Waste water from each of a wafer washer's two cleaning cups falls by gravity through this pipe into a PVC trap, and since the cup rises 80 mm in every cycle, the connection must allow for that. Heights are from the trap's inside floor, all on one vertical axis: standing water reaches 87 mm; the trap's roof, with a 32.2 mm hole, is at 126 mm; the station's deck, with a 33 mm hole, lies from 747 to 757 mm; the cup's drain spigot, 25 mm across, ends at 847 mm with the cup down and 927 mm with it up; and the plate under the cup comes down to 954 mm. The pipe must end under water so that no drain air is drawn up into the cup, and it carries at most 4 L/min of ultrapure water at 20 to 25 °C; 80 are needed a year.

A plain length of PVC pipe does this without a seal or hose. It is 32 mm outside and 27.2 mm inside, sawn to 916.5 mm, and being PVC it can be welded into the trap's roof.

The spigot slides inside the pipe with 1.1 mm of room all round, so nothing rubs as the cup moves, and water always falls from the smaller tube into the larger.

Both ends of the stroke fix the top, at 942 mm. With the cup up, the spigot still reaches 15 mm into the pipe; with it down, the plate under the cup stays 12 mm clear. A longer pipe would soon be struck, and one 15 mm shorter would let the spigot out.

The lower end stands 26 mm above the trap's floor, which leaves the water a way out, and 61 mm below the surface. That column holds back 0.061 × 1,000 × 9.81 = 600 Pa.

The model, in build123d:

```python
"""Downpipe. It rises through its station's deck, and the cup's drain spigot slides in it.

The pipe's lower end lies on z = 0, which is 26 mm above the trap's inside floor.
DOWNPIPE_Z and DOWNPIPE_TOP are heights over the floor under the machine, 167.5 mm below the trap's inside floor.
"""

from build123d import *

ADD = Mode.ADD
SHEET = 1.5
TIMBER = (250, 62, 112)
SILL_H = 50
SILL_Z = TIMBER[2]
FLOOR_Z = SILL_Z + SILL_H
DRAIN_D = 32
DRAIN_BORE = 27.2
DOWNPIPE_TOP = 1110


def outline(plane, corners):
    """A sketch through corners (u, v), or (u, v, radius) where it is rounded."""
    with BuildSketch(plane) as shape:
        turn = sum(a[0] * b[1] - a[1] * b[0] for a, b in zip(corners, [*corners[1:], corners[0]]))
        Polygon(*(c[:2] for c in (corners if turn > 0 else corners[::-1])), align=None)
        for radius in sorted({c[2] for c in corners if len(c) > 2 and c[2]}):
            fillet([shape.vertices().sort_by_distance((c[0], c[1], 0))[0] for c in corners if c[2:] == (radius,)], radius)
    return shape.sketch


def oblong(u0, u1, v0, v1, radius):
    return [(u0, v0, radius), (u1, v0, radius), (u1, v1, radius), (u0, v1, radius)]


def turned(profile, mode=ADD):
    """A profile of (radius, z) revolved about z."""
    revolve(outline(Plane.XZ, profile), Axis.Z, mode=mode)


TRAY_FLOOR = FLOOR_Z + SHEET
DOWNPIPE_Z = TRAY_FLOOR + 30
bore = DRAIN_BORE
outside = DRAIN_D
length = DOWNPIPE_TOP - DOWNPIPE_Z

with BuildPart() as ring:
    turned(oblong(bore / 2, outside / 2, 0, length, 0))

result = ring.part
```
